One bracket inside a toy robot's torso carries both legs and the main board. Zero is the floor on the centre line, y backward, z up.

It holds a 5 mm steel axle, 88 long, at y = 0, z = 77, and two 3 mm pins at y = 12, z = 77, x = ±22.8 to ±34.8. A link runs on each pin from x = 31.4 outward. On the axle a leg's lever occupies x = 17.8 to 21 each side; its hub is 13 mm across, and a socket goes on from it to x = 24.6. The lever's arm is 5.6 mm to each side of its middle at the axle, tapers by 10° and must stop after swinging 10° back, against up to 0.5 N m.

The board's rear face is at y = -13, with screws at x = ±14.5, z = 100. The torso offers bosses for 2.6 mm screws at x = ±9.5, z = 90, ending at y = 12. A rib through each boss, from z = 74 to 101, ends at y = 13 and keeps the bracket from tipping. A rocker turns above z = 104. A sideways pull on a foot bends the axle with 3.2 N m. 100,000 a year.

Putting every pivot in one piece keeps axle, pins and stops true to each other. It's an ABS moulding built on a 2 mm plate in the plane of the link pins, from y = 11 to 13, behind the swinging levers.

Two cheeks, 3.4 thick, come forward to the axle just inside the levers. Their middles are 31.8 mm apart, so 3.2 N m becomes about 101 N on each, or 6 MPa under the axle. The axle's seats are 0.04 mm tight. The 3 mm pins sit in 6.4 mm tubes that end 0.2 short of the links.

The stops are blocks at z = 92 to 94.4 with their faces at y = 5.5. At 10° the lever's tapered edge stands upright and lands flat on them. There 0.5 N m is 31 N, and the plate backs the block directly.

Two posts carry the board, cored from behind to avoid thick roots. A slide from each side of the mould forms the axle's and pins' seats.

The model, in CadQuery:

```python
"""Hip bracket. In the torso's frame: a plate in the plane of the links' pins, with two cheeks for the axle, the stride's stops and the main board's posts."""

import math
import cadquery as cq

DRAFT = 0.6
SNUG = 0.1  # each side of a trapped piece
LEAD_IN = 0.3
STEEL_TIGHT = 0.02
BIG_CLEAR, BIG_BOSS, BIG_WELL, BIG_FLOOR = 2.8, 4.8, 5.4, 1.6
SMALL_PILOT = 1.8
IN_PC_BOSS = 4.6
WELL_WALL, SPIGOT = 1.15, 1  # the torso's bosses enter the bracket by SPIGOT, which locates it
HIP_X, HIP_Z = 35, 77
LINK_Y = 12
ROCKER_Z = 107
HIP_LEVER_X = 19.4
HIP_LEVER = ROCKER_Z - HIP_Z
HIP_SWING = 10
LEVER_T = 3.2
STALK = 2.4
NECKED = 5
MAIN_BOARD_Z = 100
MAIN_BOARD_W = 13
MAIN_BOARD_HOLE = 14.5
HIP_AXLE_D = 5
BRACKET_PIN_D = 3
BRACKET_PIN_L = 12
BRACKET_PLATE, BRACKET_T = ((18, 71.3), (21.4, 74), (24.4, 74), (24.4, 82), (22, 84.4), (22, 103)), 2
CHEEK_X, CHEEK_R, LINK_TUBE_D, LINK_TUBE_X = (14.2, 17.6), 5.5, 6.4, (21.4, 31.2)
STRIDE_STOP_Z = (92, 94.4)
BRACKET_SCREWS = [(9.5, 90), (-9.5, 90)]


def tan(degrees):
    return math.tan(math.radians(degrees))


def polar(r, degrees):
    return r * math.cos(math.radians(degrees)), r * math.sin(math.radians(degrees))


def frontal(y):
    """A workplane at this y, with x and z as its axes, that faces -y."""
    return cq.Workplane("XZ", origin=(0, y, 0))


def cone(at, d, y0, y1, draft):
    """A round post or hole, d across at y0, that widens by draft toward y1."""
    high = abs(y1 - y0)
    return cq.Solid.makeCone(d / 2, d / 2 + high * tan(draft), high, cq.Vector(at[0], y0, at[1]), cq.Vector(0, math.copysign(1, y1 - y0), 0))


def bores(y, d, mouth, end):
    """A hole along x on each side, d across, with a lead-in at its mouth."""
    return (
        cq.Workplane("XY", origin=(0, y, HIP_Z))
        .polyline([
            (end, 0),
            (end, d / 2),
            (mouth - LEAD_IN, d / 2),
            (mouth + LEAD_IN, d / 2 + 2 * LEAD_IN),
            (mouth + LEAD_IN, 0),
        ])
        .close()
        .revolve(360, (0, 0), (1, 0))
        .mirror("YZ", union=True)
    )


HIP_LEVER_ROOT = STALK / 2 + (HIP_LEVER - NECKED) * tan(HIP_SWING)  # at the end of a stride its edge lies flat on the bracket's stop
BRACKET_PIN_X = HIP_X - 0.2 - BRACKET_PIN_L

board_spots = [(MAIN_BOARD_HOLE, MAIN_BOARD_Z), (-MAIN_BOARD_HOLE, MAIN_BOARD_Z)]
stop = polar(HIP_LEVER_ROOT, HIP_SWING)[0] + 0.02
nose_y, nose_z = polar(CHEEK_R, 140)
back = LINK_Y + BRACKET_T / 2

# cheeks
cheek_x = (CHEEK_X[0] + CHEEK_X[1]) / 2
cheek_slabs = (
    frontal(LINK_Y)
    .pushPoints([(cheek_x, 85), (-cheek_x, 85)])
    .rect(CHEEK_X[1] - CHEEK_X[0], 50)
    .extrude(LINK_Y + CHEEK_R + 1, taper=DRAFT)
)
bracket = (
    cq.Workplane("YZ")
    .moveTo(nose_y, HIP_Z + nose_z)
    .threePointArc((-CHEEK_R, HIP_Z), (0, HIP_Z - CHEEK_R))
    .lineTo(LINK_Y, BRACKET_PLATE[0][1])
    .lineTo(LINK_Y, MAIN_BOARD_Z)
    .close()
    .extrude(CHEEK_X[1], both=True)
    .intersect(cheek_slabs)
)

# plate
outline = [*BRACKET_PLATE, *((-x, z) for x, z in reversed(BRACKET_PLATE))]
bracket = bracket.union(frontal(back).polyline(outline).close().extrude(BRACKET_T))

# tubes for the links' pins
tubes = (
    cq.Workplane("YZ", origin=(LINK_TUBE_X[0], LINK_Y, HIP_Z))
    .circle(LINK_TUBE_D / 2)
    .extrude(LINK_TUBE_X[1] - LINK_TUBE_X[0])
    .mirror("YZ", union=True)
)
bracket = bracket.union(tubes)

# the stride's stops
stop_x = (CHEEK_X[1] - 1, HIP_LEVER_X + LEVER_T / 2)
stop_mid = (stop_x[0] + stop_x[1]) / 2, (STRIDE_STOP_Z[0] + STRIDE_STOP_Z[1]) / 2
grow = 2 * (LINK_Y - stop) * tan(DRAFT)
stops = (
    frontal(LINK_Y)
    .pushPoints([stop_mid, (-stop_mid[0], stop_mid[1])])
    .rect(stop_x[1] - stop_x[0] + grow, STRIDE_STOP_Z[1] - STRIDE_STOP_Z[0] + grow)
    .extrude(LINK_Y - stop, taper=DRAFT)
)
bracket = bracket.union(stops)

# the main board's posts and the screws' bosses
for at in board_spots:
    bracket = bracket.union(cq.Workplane(obj=cone(at, IN_PC_BOSS, -MAIN_BOARD_W, LINK_Y, DRAFT)))
seat = back - SPIGOT - BIG_FLOOR
bracket = bracket.union(
    frontal(LINK_Y).pushPoints(BRACKET_SCREWS).circle(BIG_WELL / 2 + WELL_WALL).extrude(LINK_Y - seat)
)

for at in board_spots:
    bracket = bracket.cut(cq.Workplane(obj=cone(at, SMALL_PILOT + 0.05, -MAIN_BOARD_W - 1, -1, -DRAFT)))
    bracket = bracket.cut(cq.Workplane(obj=cone(at, 2, 1, LINK_Y + BRACKET_T, DRAFT)))  # cored from behind

# the screws' holes and the sockets that take the torso's bosses
bracket = bracket.cut(
    frontal(back).pushPoints(BRACKET_SCREWS).circle(BIG_CLEAR / 2).extrude(back - seat + 1)
)
bracket = bracket.cut(
    frontal(back + 1).pushPoints(BRACKET_SCREWS).circle(BIG_BOSS / 2 + SNUG).extrude(1 + SPIGOT)
)

# the tight seats of the hip axle and of the links' pins
bracket = bracket.cut(bores(0, HIP_AXLE_D - 2 * STEEL_TIGHT, CHEEK_X[1] - LINK_Y * tan(DRAFT), CHEEK_X[0] - 0.5))
bracket = bracket.cut(bores(LINK_Y, BRACKET_PIN_D - STEEL_TIGHT, LINK_TUBE_X[1], BRACKET_PIN_X))

result = bracket
```
